This piece holds one of the two gearmotors of a small classroom robot to its base board. Datum: board top, under the shaft axis, midway between the fixing screws; x across the shaft, y outboard, z up; mm.
- The motor lies on the board, 12 wide and 10 high. Its can, round with two flats, runs from y −10 to 5, its gearbox, a full rectangle with 0.6 corner radii, to 14. A 5 mm end cap and two solder tags project inboard at shaft height, z 5.
- M2 screws come from below at x ±10.2. The 1.6 board has 2.2 locating holes at (±10.2, 3.6).
- An upper board, underside at z 12, and a cover on it need guiding by their 3.4 holes at (0, 1.9). The upper board's connector engages 5 mm before it seats.
- The wheel turns round the gearbox: free radius 13.7 beyond y 7.5. Its 7.6 boss reaches in to y 14.9.
- Fitting or pulling a wheel: 30 N along the shaft.
- 300 a year.

The motor must be held down, and also caught at both ends against 30 N. One PETG print does this. It is built standing on its outboard end wall, so that the strap pulls along the layers.

The strap is 1.5 mm thick over the can. Its ears stand 0.2 mm clear of the board, so the screws draw it onto the motor. M2 nuts sit in pockets 4.3 across flats.

Inboard, the gearbox's upper corners, which stand out past the round can, bear on the strap's end face at y 5 without play: 30 N on about 6 mm² gives about 5 MPa. A 1.5 mm saddle, 0.3 mm behind the can, is a second catch; it overlaps the can's end by 2 mm, above the end cap. Should it have to take the push, 30 N on a 1 mm lever over 15.3 x 1.5 gives about 5 MPa at its root. Outboard, a 3 mm end wall stops the gearbox. Its slot, 8.4 wide and open below, clears the wheel's boss and still covers 1.8 mm of gearbox on each side. The wall leaves 0.3 mm of play, all that the motor has.

Two 1.9 mm pegs locate the bracket. A 3 mm post rises to z 19, so it enters the upper board 2 mm before the connector engages.

The part in build123d (millimetres):

```python
"""Motor bracket. A strap over the can, and at +y an open cage round the gearbox; its ears stand clear of the board, so that the screws draw it onto the motor."""

from build123d import *

SIDES = (1, -1)  # left, right
PRINT_CLEAR = 2.4
NUT_FLATS, NUT_T = 4, 1.6  # ISO 4032 M2
LEAD_IN, PEG_D, PEG_L = 0.3, 1.9, 1.4  # chamfer at each mouth and end; pegs that stand in the main board
MOTOR_W = 12
MOTOR_H = 10
GEARBOX_L = 9
CAN_L = 15
MOTOR_FACE_Y = 36.5
BRACKET_L, BRACKET_WALL, BRACKET_PLAY, BRACKET_DRAW = 10, 1.5, 0.15, 0.2
EAR_X, EAR_END, EAR_T, PEG_OFFSET = 10.2, 13.8, 4, 3.6
STRAP_R, SADDLE_Z, END_PLAY = 2, 8, 0.3
CAGE_END_T, CAGE_SLOT_W, CAGE_WINDOW_TOP, RAIL_END, RAIL_T = 3, 8.4, 9, 9.5, 2.5
POST_Y = 24.4
POST_D = 3
POST_RISE = 7
POST_POINT = 0.8
BRACKET_Y = MOTOR_FACE_Y - GEARBOX_L - BRACKET_L / 2
STANDOFF_L = 12
ON_BASE = (Align.CENTER, Align.CENTER, Align.MIN)
UNDER_TOP = (Align.CENTER, Align.CENTER, Align.MAX)
ABOVE = [0, 0, 1]
BELOW = [0, 0, -1]


def side_plane(y):
    """Sketch plane at y whose axes are x and z; it extrudes toward -y."""
    return Plane.XZ.offset(-y)


def block(xs, ys, zs, mode=Mode.ADD):
    with Locations((min(xs), min(ys), min(zs))):
        Box(abs(xs[1] - xs[0]), abs(ys[1] - ys[0]), abs(zs[1] - zs[0]), align=Align.MIN, mode=mode)


def rods(spots, d, z0, z1, mode=Mode.ADD):
    """Upright cylinders from z0 to z1."""
    with Locations(*[(x, y, min(z0, z1)) for x, y in spots]):
        Cylinder(d / 2, abs(z1 - z0), align=ON_BASE, mode=mode)


def pegs(roots, way, d, length, point=LEAD_IN):
    """Pegs with a chamfered end, from the places (x, y, z) along way."""
    with Locations(*[Plane(at, z_dir=way) for at in roots]):
        Cylinder(d / 2, length - point, align=ON_BASE)
        with Locations((0, 0, length)):
            Cone(d / 2, d / 2 - point, point, align=UNDER_TOP)


def can_section(play=0):
    """The N20 can: round, with two flats."""
    with BuildSketch() as section:
        Circle(MOTOR_W / 2 + play)
        Rectangle(2 * MOTOR_W, MOTOR_H, mode=Mode.INTERSECT)
    return section.sketch


half, top = MOTOR_W / 2 + BRACKET_PLAY, MOTOR_H + BRACKET_WALL
hook, gearbox = BRACKET_L / 2 - CAN_L - END_PLAY, BRACKET_L / 2
stop = gearbox + GEARBOX_L + END_PLAY
end = stop + CAGE_END_T
ears = [(s * EAR_X, 0) for s in SIDES]
with BuildPart() as bracket:
    with BuildSketch(side_plane(end)) as section:
        with Locations((0, BRACKET_DRAW)):
            Rectangle(2 * (half + BRACKET_WALL), top - BRACKET_DRAW, align=(Align.CENTER, Align.MIN))
        fillet(section.vertices().group_by(Axis.Y)[-1], STRAP_R)
    extrude(amount=end - hook + BRACKET_WALL)
    # inboard, a saddle hooks over the can's end cap; it backs up the strap's end face, which takes the push on the gearbox's corners when a wheel is pressed on
    block((-EAR_END, EAR_END), (-gearbox, hook - BRACKET_WALL), (0, SADDLE_Z), Mode.SUBTRACT)
    block((-EAR_END, EAR_END), (-gearbox, gearbox), (BRACKET_DRAW, BRACKET_DRAW + EAR_T))
    # outboard, the cage's end wall stands before the gearbox and takes the pull when a wheel is drawn off; roof and rails tie it to the strap
    rail = [(EAR_END, gearbox), (RAIL_END, gearbox + EAR_END - RAIL_END), (RAIL_END, end)]
    with BuildSketch(Plane.XY.offset(BRACKET_DRAW)):
        Polygon(*rail, *[(-x, y) for x, y in rail[::-1]], align=None)
    extrude(amount=RAIL_T)
    block((-EAR_END, EAR_END), (gearbox, stop), (BRACKET_DRAW + RAIL_T, CAGE_WINDOW_TOP), Mode.SUBTRACT)
    block((-half, half), (gearbox, stop), (0, MOTOR_H + BRACKET_PLAY), Mode.SUBTRACT)
    with BuildSketch(side_plane(end)):
        SlotCenterPoint((0, 0), (0, MOTOR_H / 2), CAGE_SLOT_W)
    extrude(amount=CAGE_END_T, mode=Mode.SUBTRACT)
    # the can's seat, and the channel's lead-in
    with BuildSketch(side_plane(gearbox)):
        with Locations((0, MOTOR_H / 2)):
            add(can_section(BRACKET_PLAY))
            Rectangle(2 * half, MOTOR_H, align=(Align.CENTER, Align.MAX))
    extrude(amount=gearbox - hook, mode=Mode.SUBTRACT)
    mouth = [e for e in bracket.edges().group_by(Axis.Z)[0] if abs(abs(e.center().X) - half) < 0.01 or abs(e.center().Y - stop) < 0.01]
    chamfer(mouth, LEAD_IN)
    rods(ears, PRINT_CLEAR, 0, EAR_T + BRACKET_DRAW, Mode.SUBTRACT)
    for lead, depth, taper in ((0, NUT_T, 0), (LEAD_IN, LEAD_IN, 45)):
        with BuildSketch(Plane.XY.offset(BRACKET_DRAW + EAR_T)):
            with Locations(*ears):
                RegularPolygon(NUT_FLATS / 2 + BRACKET_PLAY + lead, 6, major_radius=False, rotation=30)
        extrude(amount=depth, dir=BELOW, taper=taper, mode=Mode.SUBTRACT)
    # two pegs set it on the main board; the post enters the deck before the header's pins meet their socket, and then sets the cover
    pegs([(x, PEG_OFFSET, BRACKET_DRAW) for x, _ in ears], BELOW, PEG_D, BRACKET_DRAW + PEG_L)
    pegs([(0, POST_Y - BRACKET_Y, top)], ABOVE, POST_D, STANDOFF_L + POST_RISE - top, POST_POINT)

result = bracket.part
```
